Design the pin that joins a timber grab's timing link to its narrow jaw.

- The link's eye has a bush of 45 mm bore, 30 mm long, centred on the mid-plane. It is greased through the eye.
- The jaw has a 20 mm thick ear on each side, 35 mm apart inside and 75 mm over the outer faces, bored 45 mm.
- Load up to 215 kN from the link, when this jaw alone is held. The link turns back and forth on the pin at every grip.
- The pin must stay still in the ears. Each ear has a tapped M10 hole 51 mm from the axis for whatever locks it.
- The ears swing through a notch in the frame, so nothing may lie more than 56 mm from the mid-plane.
- Ear thickness and paint vary by up to 1 mm.
- It must come out in the field. 300 a year.

Bending decides the steel. Half the load acts about 20 mm from the middle of each ear: 107,500 × 20 / 8,950 = 240 MPa. That suits 42CrMo4, turned, induction-hardened under the bush and ground.

The notch leaves little room sideways, so both ends are short. One has a head of 50 by 6 mm, with a 4 mm washer between it and the ear. The other has a slot, 7 mm deep and 10 mm wide, cut into one side. An 8 mm plate on the M10 screw slides into the slot and stops the pin from turning and from coming out. The spare 2 mm let the pin float 1 mm each way, which takes up ear thickness and paint.

Grease arrives through the link's eye, so the pin stays solid. An undercut beneath the head gives the grinding wheel its run-out, and a 3 mm taper at the far end leads the pin in.

CAD program (CadQuery, mm):

```python
"""Link pin. The head stands on z = 0 and the shank points down; the jaw's mid-plane lies at z = -42.5. The slot faces +x, toward the M10 screw."""

import cadquery as cq

PLATE = 10
BOX_GAP = 35  # between the narrow jaw's cheeks
LINK_D = 45
FIT = 0.05
FLAG_T = 8
LINK_HEAD_D = 50
LINK_HEAD_T = 6
LINK_WASHER_T = 4
AXLE_SLOT = 7
AXLE_FLOAT = 1
AXLE_END = 6


def half_section(*points):
    """Half the section of a turned piece, from (diameter, z) points."""
    return cq.Workplane("XZ").polyline([(d / 2, z) for d, z in points]).close()


CHEEK_X = BOX_GAP / 2
DOUBLER_FACE = CHEEK_X + 2 * PLATE
LINK_PIN_GRIP = 2 * DOUBLER_FACE + LINK_WASHER_T + AXLE_FLOAT
LINK_PIN_LENGTH = LINK_PIN_GRIP + FLAG_T + AXLE_END
LEAD_IN = (3, 1)  # length and depth of the pins' points
UNDERCUT = (3, 0.5)  # for the grinding wheel


def shank(d, length):
    """A ground shank down from a head at z = 0, with undercut and point."""
    d -= FIT
    neck = d - 2 * UNDERCUT[1]
    return [(d - 2 * LEAD_IN[1], -length), (d, LEAD_IN[0] - length), (d, -UNDERCUT[0]), (neck, -UNDERCUT[0]), (neck, 0)]


AXLE_FLAT = LINK_D / 2 - AXLE_SLOT
LINK_HEAD = [(LINK_HEAD_D, 0), (LINK_HEAD_D, LINK_HEAD_T - 1), (LINK_HEAD_D - 2, LINK_HEAD_T)]

slot = (
    cq.Workplane("XY", origin=(AXLE_FLAT, 0, -LINK_PIN_GRIP - FLAG_T / 2))
    .box(LINK_D, LINK_D, FLAG_T + 2 * AXLE_FLOAT, centered=(False, True, True))
)

pin = (
    half_section((0, -LINK_PIN_LENGTH), *shank(LINK_D, LINK_PIN_LENGTH), *LINK_HEAD, (0, LINK_HEAD_T))
    .revolve(360, (0, 0, 0), (0, 1, 0))
    .cut(slot)
)

result = pin
```
